- Locates a robot's large plastic cover on one of the four posts that carry it.
- The post is upright, 16 in diameter, with a 1 mm chamfer at its top. Datum: the post's top face, on its axis.
- The cover is ABS, 2.8 thick. Its underside is 10.9 above the datum on the axis, and falls outward at 19° there, hollow to a radius of 227 along the fall.
- No screw may show on top of the cover.
- The cover is lifted off by hand for service and must find its posts again unseen.
- Formed covers vary by some tenths of a millimetre from one to the next.
- Load: a share of the cover's weight, and a push on a stop button nearby.
- 1,200 a year.

With no screw allowed, the socket has to be bonded, and ABS bonds best to an ABS cover. A piece of 25 mm rod, sawn to the cover's slope and drilled, needs no mould.

The top follows the cover's underside, with 0.08 mm left for adhesive; a flat saw cut leaves about 0.4 mm more in the middle, which the adhesive fills. That makes the piece about 19 mm tall on its axis.

From below, a blind hole 16.5 mm wide and 8 mm deep takes the post. Its floor rests on the post's top, so the cover's weight goes straight down. A 2 mm countersink leads the post in when nobody can see it.

The hole has only 0.5 mm of play, less than the covers may scatter. The sockets are therefore bonded while the cover stands on its posts, and each one sets where its own post needs it.

CAD program (CadQuery, mm):

```python
"""Post socket. Bonded under the shell's shoulder while the shell stands on its posts.
z = 0 is the socket's open lower face, 8 below the post's top; the shell falls toward +x."""

from math import cos, hypot, radians, sin, tan
import cadquery as cq

body_length, shell_top = 892, 276
end_radius = 570
end_centre = end_radius - body_length / 2
shell_wall, waist_z = 2.8, 192  # the wall is what a 4.5 sheet thins to
shell_draft = 1.5  # the walls lean in to leave the forming tool
shoulder_radius, crown_radius, crown_slope = 25, 230, 40
post_x, post_y, post_d, post_top, socket_d, socket_depth, socket_play, glue_line = 327, 183, 16, 250, 25, 8, 0.5, 0.08

shoulder_z = shell_top - crown_radius + (crown_radius - shoulder_radius) * cos(radians(crown_slope))
shoulder_r = end_radius - (shoulder_z - waist_z) * tan(radians(shell_draft)) - shoulder_radius / cos(radians(shell_draft))
plateau_r = shoulder_r - (crown_radius - shoulder_radius) * sin(radians(crown_slope))

socket_z = post_top - socket_depth
post_r = hypot(post_x + end_centre, post_y)  # from the centre of the end arc

# The crown's underside, turned about the centre of the end arc
crown = (
    cq.Workplane("XZ")
    .moveTo(-post_r - plateau_r, shell_top - crown_radius - socket_z)
    .circle(crown_radius - shell_wall - glue_line)
    .revolve(360, (-post_r, 0), (-post_r, 1))
)

result = (
    cq.Workplane("XY")
    .circle(socket_d / 2)
    .extrude(shell_top - socket_z)
    .intersect(crown)
    .faces("<Z")
    .workplane(origin=(0, 0, 0))
    .hole(post_d + socket_play, socket_depth)
    .faces("<Z")
    .edges(cq.selectors.RadiusNthSelector(0))
    .chamfer(2)
)
```
